A search robot's joint yaws first and pitches second. This part turns with the yaw gear and carries the link that holds the pitch axis. Datum: the yaw axis at the gear's underside, x forward, z up.

- Shaft: 20.95 mm diameter, bonded in; its collar stops the part at z -52.
- Gear: six M4 screws from above on a 32 mm circle, the first 30° from x, reaching about 6.5 mm into the part. They transmit 42 N m.
- A fixed grease guard lies between z -1 and -2.5, with an opening 43.4 mm wide, round in front and open to the rear.
- Two link plates stand at y ±33. Each has M4 holes at (x 13, z -16) and (24, -40), and 4 mm dowels, standing out 7 mm, at (13, -40) and (24, -16).
- The pitch motor lies across, from x 31.5 on.
- The link can put a 42 N m tipping moment on the part.
- Light weight matters. Quantity: six a year.

Gear, shaft and two plates must stay square to each other under 42 N m, so this is one piece milled from 7075.

The top is a 42 mm round boss, 4 mm high. It turns in the guard's opening with 0.7 mm to spare, and the wings begin below the guard. The round stays 42 mm across down to z -12, which gives the six M4 threads their depth. Each screw passes 42,000 / (6 x 16) = 438 N. Below that, the hub narrows to 30 mm round a 21 mm bore, which leaves a thin gap for the bond.

Wings reach out to y ±33, from x 8 to 29, and end 2.5 mm short of the pitch motor. Their height of 48 mm spreads each plate's screws and dowels. Between them, the front is hollowed below z -12, leaving arms 12 mm thick. Threads and dowel holes go about 9.5 mm deep, so the arms can't be much thinner. The roof over the hollow ties both arms together.

The model, in build123d:

```python
"""Cross block."""

import math
from functools import cache
from build123d import *

PITCH_Z = 103
CHEEK_T = 8
CHEEK_TOP = 148
YAW_SPAN = 78
PITCH_SPAN = 66
CHEEK_Z = CHEEK_TOP - CHEEK_T
WHEEL_W = 8
WHEEL_PCD = 32
HUB_R = 21
HUB_NECK = 15
HUB_BOSS = 4
HUB_COLLAR = 12
HUB_BORE = 21
HUB_THREAD = 8
ENCODER_ROOM = 17
WING_Y0 = 8
WING_Y1 = 29
WING_THREAD = 8
WING_BOLTS, WING_DOWELS = [(13, 12), (24, -12)], [(13, -12), (24, 12)]  # along the link, above the pitch axis
THREAD = {3: 0.5, 4: 0.7, 5: 0.8}
DOWEL = 4
DOWEL_DEPTH = 8
PIN_PRESS = 0.02
DOWEL_SEAT = DOWEL - PIN_PRESS
LEAD = 0.4  # lead-in chamfers
CUT = Mode.SUBTRACT
UP = (Align.CENTER, Align.CENTER, Align.MIN)


def circle_of(d, count, first=0, centre=(0, 0)):
    angles = [math.radians(first + 360 * k / count) for k in range(count)]
    return [(centre[0] + d / 2 * math.cos(a), centre[1] + d / 2 * math.sin(a)) for a in angles]


def moved(points, dx, dy=0):
    return [(x + dx, y + dy) for x, y in points]


def rod(d, z0, z1, at=((0, 0),), mode=Mode.ADD):
    with Locations(*[(x, y, min(z0, z1)) for x, y in at]):
        Cylinder(d / 2, abs(z1 - z0), align=UP, mode=mode)


def hole(d, z0, z1, at=((0, 0),)):
    rod(d, z0, z1, at, CUT)


def tapped(d, top, depth, at, way=-1):
    """Blind threads from the face at top, drilled two pitches deeper."""
    hole(d, top, top + way * depth, at)
    hole(d - THREAD[d], top, top + way * (depth + 2 * THREAD[d]), at)


def drilled(d, top, depth, at, way=-1, tip=0.3):
    """Blind holes that end in the drill's point, which is tip diameters long."""
    hole(d, top, top + way * depth, at)
    with Locations(*[Location((x, y, top + way * depth), (0 if way > 0 else 180, 0, 0)) for x, y in at]):
        Cone(d / 2, 0, tip * d, align=UP, mode=CUT)


def dowel_holes(top, at=((0, 0),), way=-1):
    """Blind and reamed; the drill goes a little deeper."""
    hole(DOWEL_SEAT, top, top + way * DOWEL_DEPTH, at)
    drilled(DOWEL - 0.2, top, DOWEL_DEPTH + 0.5, at, way)


def mouth(d, z, way, at=((0, 0),), lead=LEAD):
    """The lead-in of a bore that runs from the face at z along way."""
    with Locations(*[Location((x, y, z), (0 if way > 0 else 180, 0, 0)) for x, y in at]):
        Cone(d / 2 + lead, d / 2, lead, align=UP, mode=CUT)


def corners_at(sketch, test):
    return [v for v in sketch.vertices() if test(v.X, v.Y)]


WHEEL_BOLTS = circle_of(WHEEL_PCD, 6, 30)


def hub_bore(length):
    """Bonded on its pivot, against the collar. The drive's torque passes the bond by: the wheel is screwed to a boss, which turns in the guard's floor."""
    rod(2 * HUB_R, -HUB_BOSS, 0)
    hole(HUB_BORE, -length, 0)
    mouth(HUB_BORE, -length, 1)
    tapped(4, 0, HUB_THREAD, WHEEL_BOLTS)


CROSS_H, HUB_W = (span - ENCODER_ROOM - WHEEL_W - 1 for span in (YAW_SPAN, PITCH_SPAN))
CROSS_AXIS = PITCH_Z - (CHEEK_Z - WHEEL_W - 1)  # the pitch axis, from the cross block's top


@cache
def make_cross_block():
    half = PITCH_SPAN / 2
    with BuildPart() as part:
        with BuildSketch(Plane.XY.offset(-HUB_BOSS)) as top:
            Circle(HUB_R)
            with Locations((WING_Y0, 0)):
                Rectangle(WING_Y1 - WING_Y0, 2 * half, align=(Align.MIN, Align.CENTER))
            fillet(corners_at(top, lambda x, y: abs(x - WING_Y0) < 0.1 and abs(y) < half - 1), 6.5)
        extrude(amount=HUB_BOSS - HUB_COLLAR)
        with BuildSketch(Plane.XY.offset(-HUB_BOSS)) as body:
            Circle(HUB_NECK)
            with Locations((WING_Y0, 0)):
                Rectangle(WING_Y1 - WING_Y0, 2 * half, align=(Align.MIN, Align.CENTER))
            fillet(corners_at(body, lambda x, y: abs(x - WING_Y0) < 0.1 and abs(y) < half - 1), 6.5)
            with Locations((HUB_NECK, 0)):
                RectangleRounded(40, 2 * half - 24, 6.5, align=(Align.MIN, Align.CENTER), mode=CUT)
        extrude(amount=HUB_BOSS - CROSS_H)
        hub_bore(CROSS_H)
        with Locations(Plane.XZ):
            for side in (-1, 1):
                tapped(4, side * half, WING_THREAD, moved(WING_BOLTS, 0, CROSS_AXIS), -side)
                dowel_holes(side * half, moved(WING_DOWELS, 0, CROSS_AXIS), -side)
    return part.part


result = make_cross_block()
```
